A hand-led arm swings about a vertical axis between two plates. This piece is its axle and turns with it. Heights are from the arm's middle.

- Arm: 60 mm bores from 100 to 120 mm, above and below.
- Bearings: 60 mm inner rings from 141 to 158 mm, above and below; slide fit.
- Upper seal: a 70 mm lip between 130 and 138 mm.
- The gap between the arm's top and the upper inner ring must be filled. A separate ring does this below.
- It goes in from above with the arm in place, and must not drop through.
- Caps close both ends at ±163 mm.
- The stretched arm tilts the axis with 2.5 kN m.
- Grease inside, oil mist outside; 20 needed a year.

Tilting by 2.5 kN m puts 8.4 kN on each bearing, since their centres stand 299 mm apart. From the arm's bore to the bearing is 39.5 mm, so the shaft bends with 330 N m: about 16 MPa at 60 mm diameter. Strength is no issue. Wear is, because rings on a slide fit can creep. I choose 42CrMo4, turned from both ends, hardened and ground to 59.97 mm.

One collar does three jobs. At 70 mm across and from 120 to 141 mm high, it rests on the arm so the pin can't fall, spaces the upper inner ring, and gives the seal its running face. Its lower edge has a 1.5 mm lead-in to pass the seal's lip.

The pin is 315 mm long. Each end stops 0.5 mm inside the inner ring's outer face and 5.5 mm short of the cap. The ends have 1.5 mm lead-ins too.

The model, in CadQuery:

```python
"""Shoulder pin."""

import cadquery as cq

FORK_GAP = 10
PIN_D, PIN_PLAY, PIN_LEAD, PIN_SHORT = 60, 0.03, 1.5, 0.5
PIVOT_BEARING, PIVOT_SEAL = (60, 85, 17, 14), (70, 85, 8)  # 32912, face to face; DIN 3760
PIVOT_SHIM = (78, 84.5, 1)  # peeled to set the bearings
CAP_SPIGOT = 4
CAP_SEAT = 33
CUP_BACK = CAP_SEAT - CAP_SPIGOT - PIVOT_SHIM[2]
CONE_BACK = CUP_BACK - PIVOT_BEARING[2]
COLLAR_D = PIVOT_SEAL[0]
LINK_H = 200
DOUBLER_T = 20
PLATE_IN = LINK_H / 2 + DOUBLER_T + FORK_GAP


def pin_half(face):
    return face + CUP_BACK - PIN_SHORT


face = PLATE_IN

r, collar, half, low, high = (PIN_D - PIN_PLAY) / 2, COLLAR_D / 2, pin_half(face), face - FORK_GAP, face + CONE_BACK
pin = (
    cq.Workplane("XZ")
    .polyline([(0, -half), (r - PIN_LEAD, -half), (r, PIN_LEAD - half), (r, low), (collar - PIN_LEAD, low), (collar, low + PIN_LEAD), (collar, high - 0.5),
               (collar - 0.5, high), (r, high), (r, half - PIN_LEAD), (r - PIN_LEAD, half), (0, half)])
    .close()
    .revolve(360, (0, 0), (0, 1))
)

result = pin
```
